Design the hub of a driven wheel for an indoor mobile robot, 2,000 a year. It mounts on a reducer's output flange: 63 mm across, three M6 threads on a 50 mm circle, and a centre boss of 21.4 mm that projects 12 mm. The reducer's fixed nose, 76 mm in diameter, ends 6 mm behind the flange's face. A polyurethane tyre of 150 mm outside diameter is moulded onto the hub and must not creep round or off. The wheel may reach from 25 mm behind the flange's face to 15 mm in front of it. It carries up to 400 N and a peak torque of 34 Nm.

A round part with a centring fit is lathe work. The hub is turned from a sawn slug of 6061-T6, drilled in a jig and anodised.

It is a cup, 36 mm deep, that reaches back over the reducer's nose and so brings the tyre close to the output bearings. The 122 mm bore leaves a rim 6 mm thick and clears the nose by 23 mm all round. A 63 mm recess, 3 mm deep, centres the hub on the flange; the web there is 12 mm, so the boss ends flush with the face.

Three countersunk M6 screws clamp it. At 6 kN each and a friction of 0.15 they hold 3 × 6,000 × 0.15 × 0.025 = 67 Nm, twice the peak.

For the tyre, the 134 mm rim has a raised bead, 137 mm across and 6 mm wide. Its shoulders stop the tyre from sliding off, and its knurl stops it from turning. The program draws the bead smooth, so the drawing must call for the knurl: straight, with a pitch of 1 mm.

The part in CadQuery (millimetres):

```python
"""Wheel hub. z = 0 is its open end, toward the reducer; the output flange's face lies at z = 24."""

import cadquery as cq

WHEEL_W = 36
HUB_D = 134
HUB_WEB, HUB_BORE, HUB_DISH_D, HUB_DISH = 12, 122, 104, 2
BEAD_D, BEAD_W = 137, 6  # the bead that keys the tyre, drawn without its knurl
OUTPUT_D, OUTPUT_PCD = 63, 50  # the wheel reducer's output flange
CLEARANCE = {3: 3.4, 3.5: 4, 4: 4.5, 5: 5.5, 6: 6.6, 8: 9}
SUNK_HEAD = 2.24  # in diameters

HUB_SEAT, HUB_RIM = WHEEL_W - HUB_WEB, WHEEL_W - HUB_DISH
WHEEL_FACE = [(HUB_DISH_D / 2 - HUB_DISH, WHEEL_W), (HUB_DISH_D / 2, HUB_RIM), (HUB_D / 2, HUB_RIM)]
WHEEL_INSIDE = [
    (HUB_BORE / 2 + 1, 0),
    (HUB_BORE / 2, 1),
    (HUB_BORE / 2, HUB_SEAT - 3),
    (OUTPUT_D / 2 + 0.5, HUB_SEAT - 3),
    (OUTPUT_D / 2, HUB_SEAT - 2.5),
    (OUTPUT_D / 2, HUB_SEAT),
]
WHEEL_SEAT = [
    (d / 2, (HUB_RIM + side * BEAD_W) / 2)
    for d, side in ((HUB_D, 1), (BEAD_D, 1), (BEAD_D, -1), (HUB_D, -1))
] + [(HUB_D / 2, 0)]
WHEEL_CENTRE_D = 22

hub = (
    cq.Workplane("XZ")
    .polyline([(WHEEL_CENTRE_D / 2, WHEEL_W), *WHEEL_FACE, *WHEEL_SEAT, *WHEEL_INSIDE, (WHEEL_CENTRE_D / 2, HUB_SEAT)])
    .close()
    .revolve(360, (0, 0, 0), (0, 1, 0))
)

hub = (
    hub.faces(">Z")
    .workplane(origin=(0, 0, WHEEL_W))
    .polarArray(OUTPUT_PCD / 2, 0, 360, 3)
    .cskHole(CLEARANCE[6], SUNK_HEAD * 6, 90, depth=HUB_WEB + 2)
)

result = hub
```
